- A recessed grip in the side of a bench chiller. Two people carry the chiller, one at each side; design each grip for 150 N upward.
- Datum: centre of the panel's cut-out, on the panel's outer face.
- Cut-out: 91.6 mm wide, 26.6 mm high, in painted steel sheet 1.2 mm thick. No screw may show, and the back is out of reach once the panel is on.
- Behind the panel lies a foam-covered tank. The foam's side is 8 mm in from the datum face, its top 3 mm below the datum, and the edge between them is rounded to 14 mm. The grip must not touch it.
- The grip may stand out at most 15 mm from the panel.
- Bare hands, room temperature, occasional splashes.
- Needed: 2,000 a year.

Fingers need depth just where the tank's foam is in the way. The pocket therefore goes 22 mm in at the top, while its underside rises at 45° and passes the foam's rounded edge by about 1 mm. A square pocket would run into it.

The mouth is 86 × 21 mm, enough for four fingers. They pull up on the top wall, which bears on the sheet's edge: 150 / (83 × 1.2) ≈ 1.5 MPa.

The pull also tips the grip. With the force right at the back, the two upper barbs hold 150 × 19 / 28 ≈ 100 N, about 1 MPa in shear over 2 × 16 × 3.2 mm. Four barbs, each 16 mm wide, catch 0.7 mm behind the sheet, so no screw is needed. A straight land of 5 mm before the ramp leaves room for the lower pair.

It is moulded in ABS with 2.5 mm pocket walls and 1° of draft. A 98 × 31 mm rim hides the cut edge.

The part in CadQuery (millimetres):

```python
"""Handle. Origin: the middle of the cut-out, on the panel's face; y is up."""

import math

import cadquery as cq

T = 1.21
HANDLE_L = 98
HANDLE_H = 31
BEZEL_T = 2
POCKET_L, POCKET_H, POCKET_DEEP, POCKET_LAND, POCKET_WALL = 91, 26, 22, 5, 2.5


def rounded_rect(length, height, radius):
    return cq.Sketch().rect(length, height).vertices().fillet(radius)


def pocket(inset, top):
    y, z = -POCKET_H / 2, -POCKET_LAND + inset * math.sqrt(2)
    ramp = (  # the fingers' ramp
        cq.Workplane("YZ")
        .polyline([(y - 10, z + 10), (y - 10, z - 30), (y + 30, z - 30)])
        .close()
        .extrude(POCKET_L, both=True)
    )
    return (
        cq.Workplane("XY", origin=(0, 0, top))
        .placeSketch(rounded_rect(POCKET_L - 2 * inset, POCKET_H - 2 * inset, 3.8 - inset))
        .extrude(inset - POCKET_DEEP - top, taper=1)
        .cut(ramp)
        .faces()
        .filter(lambda face: face.normalAt().z < -0.5)
        .edges()
        .fillet(0.8)
    )


bezel = (
    cq.Workplane("XY")
    .placeSketch(rounded_rect(HANDLE_L, HANDLE_H, 2))
    .extrude(BEZEL_T, taper=2)
    .faces(">Z")
    .edges()
    .fillet(0.6)
)

# snap barbs behind the panel
edge = POCKET_H / 2 - 0.2
barbs = (
    cq.Workplane("YZ", origin=(16, 0, 0))
    .polyline([(edge, -4.8), (edge + 1.2, -T - 0.85), (edge + 1.2, -T - 0.35), (edge, -T - 0.35)])
    .close()
    .extrude(8, both=True)
    .mirror("XZ", union=True)
    .mirror("YZ", union=True)
)

result = bezel.union(pocket(0, 0)).union(barbs).cut(pocket(POCKET_WALL, BEZEL_T))
```
